- Foot of a small classroom robot arm; it ties the turning turret to a wooden board.
- Datum: plate centre, top face.
- On top stands a hub with an 8 mm pilot, 1.5 mm long, at the centre. Around it a shim ring, 20 to 24 mm across, presses on the plate.
- Through the hub, 11 mm above the plate, four M2 threads on a 16 mm circle pull hub and plate together from below. They must lie square with the plate's sides, so that the turret's mid-travel does too.
- The turret sweeps a radius of 46 mm just above the plate.
- The board takes 3.5 mm wood screws, driven from above. The underside lies flat on the wood.
- Tipping load 1.5 N m at worst.
- Foot within a 130 mm square. Dry rooms.
- 1,000 a year.

The plate has to lie flat, take screws from both sides and cost little, so it is laser-cut from 2 mm DC01 steel and painted black. It weighs about 190 g.

The outline is a 115 mm square with its corners cut by a 136 mm circle and rounded. Three 4 mm holes at 20 mm pitch run along each side, 50 mm from the centre. There a screw and its driver clear the turret's 46 mm sweep, and 5.5 mm of steel remains to the edge.

The four M2 screws come from below. Their countersinks open to 5.5 mm, so a 4.5 mm head lies 0.5 mm under the face and can't lift the plate off the wood. These holes sit on the plate's own axes, which squares the turret's travel with the sides. The centre hole is 8.4 mm, 0.2 mm clear of the pilot all round.

The model, in FreeCAD:

```python
"""Base plate. The origin is the centre of its underside; the brief's datum, the top face, is at z = 2."""

import FreeCAD as App
import Part
from FreeCAD import Vector
from math import cos, radians, sin

M2_HOLE = 2.4
SUNK_HEAD, SUNK_DEPTH = 4.5, 0.5  # ISO 10642 M2, and how far it lies under the face
HORN_CIRCLE = 16
PLATE_SIDE, PLATE_CIRCLE, PLATE_T = 115, 136, 2
BENCH_HOLE, BENCH_ROW, BENCH_PITCH = 4, 50, 20
HUB_PILOT_D = 8


def polar(r, angle):
    return (r * cos(radians(angle)), r * sin(radians(angle)))


def horn_holes(start=0):
    return [polar(HORN_CIRCLE / 2, start + 90 * k) for k in range(4)]


plate = Part.makeBox(PLATE_SIDE, PLATE_SIDE, PLATE_T, Vector(-PLATE_SIDE / 2, -PLATE_SIDE / 2, 0))
plate = plate.common(Part.makeCylinder(PLATE_CIRCLE / 2, PLATE_T))
corners = [e for e in plate.Edges if e.BoundBox.ZLength > PLATE_T / 2]
plate = plate.makeFillet(8, corners)

holes = [Part.makeCylinder(HUB_PILOT_D / 2 + 0.2, PLATE_T + 2, Vector(0, 0, -1))]
for k in range(4):
    for y in (-BENCH_PITCH, 0, BENCH_PITCH):
        hole = Part.makeCylinder(BENCH_HOLE / 2, PLATE_T + 2, Vector(BENCH_ROW, y, -1))
        holes.append(hole.rotated(Vector(0, 0, 0), Vector(0, 0, 1), 90 * k))
for x, y in horn_holes():
    holes.append(Part.makeCylinder(M2_HOLE / 2, PLATE_T + 2, Vector(x, y, -1)))
plate = plate.cut(holes)

# 90 degree countersinks, open at the underside
sink_r = SUNK_HEAD / 2 + SUNK_DEPTH
plate = plate.cut([Part.makeCone(sink_r, 0, sink_r, Vector(x, y, 0)) for x, y in horn_holes()])

result = plate.removeSplitter()
Part.show(result)
```
